A lid on a waste funnel turns on a 3 mm pin. This part ties that pin to the funnel and also stops the lid when it is open.

Take the pin's axis as datum. The pin is held in the lid's ears, which leave a space 38.6 mm wide and 3.47 mm in radius round it. The funnel has two screw bosses, 9 mm either side of the middle and 13 mm below the axis. Their faces lie 3.17 mm from the axis, toward the funnel, and ribs back them from 5 to 21 mm below it. The screws are 2.9 mm tapping screws.

The open lid's heel presses on the part's outer face, 7 to 9 mm below the axis. A 10 N push at the lid's edge, 173 mm away, makes 1.73 N m. Solvent vapour is always present. Quantity: 6,000 a year.

The stop's load decides this part. Stainless 304 resists the vapour and is strong enough when thin, so the leaf is stamped from 1.52 mm sheet and curled.

The weakest section runs through the two 3.2 mm screw holes. It is 38 - 6.4 = 31.6 mm wide, with a section modulus of 12.2 mm³, and the push makes 1.86 N m there, 13 mm below the pin, which gives 152 MPa. The steel yields at about 205 MPa. A narrower leaf would lose that margin, so it fills the space between the ears, with 0.3 mm left each side.

The curl runs 270 degrees round the pin with a 3.3 mm bore, which leaves 0.3 mm of play for an easy swing. The straight part reaches 21 mm below the axis and lies flat on the bosses and ribs. The holes are 13 mm down, well clear of the bend, so curling does not distort them.

The model, in CadQuery:

```python
"""Hinge leaf."""

import math

import cadquery as cq

BOSS_X = 9
BOSS_Z = 74
LID_Z = 85
PIN_Z = 2  # the pin's height above LID_Z, the edge of the lid's skirt
LEAF_W = 38
LEAF_L = 21
LEAF_T = 1.52
CURL_R = 1.65
LEAF_HOLE = 3.2
SCREW_DROP = LID_Z + PIN_Z - BOSS_Z

outer_r = CURL_R + LEAF_T
c45 = math.sqrt(0.5)

# flat leaf running into a three-quarter curl around the pin
leaf = (
    cq.Workplane("YZ")
    .moveTo(-outer_r, -LEAF_L)
    .lineTo(-outer_r, 0)
    .threePointArc((outer_r * c45, outer_r * c45), (0, -outer_r))
    .lineTo(0, -CURL_R)
    .threePointArc((CURL_R * c45, CURL_R * c45), (-CURL_R, 0))
    .lineTo(-CURL_R, -LEAF_L)
    .close()
    .extrude(LEAF_W / 2, both=True)
)

# screw holes
holes = (
    cq.Workplane("XZ")
    .pushPoints([(-BOSS_X, -SCREW_DROP), (BOSS_X, -SCREW_DROP)])
    .circle(LEAF_HOLE / 2)
    .extrude(5, both=True)
)

result = leaf.cut(holes)
```
